This is the visible rod of a small electric push rod: it moves 32.5 mm between stops, pushes or pulls up to 400 N in a stall, and must not turn although the screw behind it twists it with up to 0.43 N m. Taking the nose's tip as datum with the rod in, the front shoulder is flush with it and carries an M3 male thread within 7 mm; a plastic guide fills the first 5 mm of the nose and will be shaped to suit the rod, then comes a 1 mm ledge with a 6.7 mm hole, and the screw's head, which must stop against that ledge at full travel, has a bore of 4 mm, 4.3 mm deep, and may be cross-drilled. Make 5,000 a year, for greased running in dry rooms.

To hold the twist I want flanks that face it squarely, so the section is a 4 mm core with four ribs 1.2 mm thick, 6.3 mm across, which passes the 6.7 mm hole. Brass bar can be drawn to that section, so each rod is sawn off and only its ends are turned. Over about 4 mm of guide, 0.43 N m presses the ribs with 9 MPa, which a plastic guide can bear.

The ribbed length is 38.5 mm: 32.5 of travel plus the 6 mm of guide and ledge, so the screw's head lands on the ledge exactly at full travel. The M3 stud has a 2.3 mm neck at its shoulder for the thread to run out; 400 N stresses it to 96 MPa.

At the back a 3.96 mm tail, 4 mm long, is bonded into the screw's head. A 1.5 mm cross hole takes a spring pin, which carries torque and pull if the bond fails.

The part in CadQuery (millimetres):

```python
"""Plunger."""

import cadquery as cq

EDGE = 0.3  # usual lead-in and edge break
STROKE = 32
TRAVEL = STROKE + 0.5  # from stop to stop: the stroke and the tolerances of what lies between them
M3 = (3, 0.5)
SCREW_HEAD_D = 7.6
CROSS_PIN_D = 1.5
CROSS_PIN_AT = 2
RIB_SPAN, PLUNGER_CORE, PLUNGER_RIB, STUD_L, STUD_NECK_D, STUD_NECK_L = 6.3, 4, 1.2, 7, 2.3, 1.2
PLUNGER_TAIL_D, PLUNGER_TAIL_L = 3.96, 4
STOP_T = 1
NOSE_TIP = 34.5
GUIDE_L = 5
SCREW_FRONT = NOSE_TIP - GUIDE_L - STOP_T - TRAVEL
PLUNGER_L = NOSE_TIP - SCREW_FRONT


def revolved(*points):
    """(radius, z) points, revolved about Z."""
    return cq.Workplane("XZ").polyline(points).close().revolve(360, (0, 0, 0), (0, 1, 0))


def cross_hole(z):
    """For the pin that joins plunger and lead screw."""
    return cq.Workplane("YZ", origin=(0, 0, z)).circle(CROSS_PIN_D / 2).extrude(SCREW_HEAD_D, both=True)


def cross_bar(length):
    base = cq.Workplane("XY")
    return (
        base.rect(2 * RIB_SPAN, PLUNGER_RIB).extrude(length)
        .union(base.rect(PLUNGER_RIB, 2 * RIB_SPAN).extrude(length))
        .intersect(base.circle(RIB_SPAN / 2).extrude(length))
        .union(base.circle(PLUNGER_CORE / 2).extrude(length))
    )


def plunger_stud():
    """(radius, z) of the M3 stud, from its tip to the shoulder at z = 0."""
    r, neck = M3[0] / 2, STUD_NECK_D / 2
    return [(r - 0.4, STUD_L), (r, STUD_L - 0.4), (r, STUD_NECK_L), (neck, STUD_NECK_L), (neck, 0)]


def plunger_tail():
    """(radius, z) of the end that sits in the screw's head, from its tip to the ribs."""
    r, tip = PLUNGER_TAIL_D / 2, -PLUNGER_L - PLUNGER_TAIL_L
    return [(r - EDGE, tip), (r, tip + EDGE), (r, -PLUNGER_L)]


plunger = (
    cross_bar(-PLUNGER_L)
    # the ribs' ends are chamfered, to find the guide
    .cut(revolved((RIB_SPAN / 2 - EDGE, 0), (RIB_SPAN / 2 + EDGE, -2 * EDGE), (RIB_SPAN / 2 + EDGE, 0)))
    .union(revolved((0, STUD_L), *plunger_stud(), (0, 0)))
    .union(revolved((0, -PLUNGER_L - PLUNGER_TAIL_L), *plunger_tail(), (0, -PLUNGER_L)))
    .cut(cross_hole(-PLUNGER_L - CROSS_PIN_AT))
)

result = plunger
```
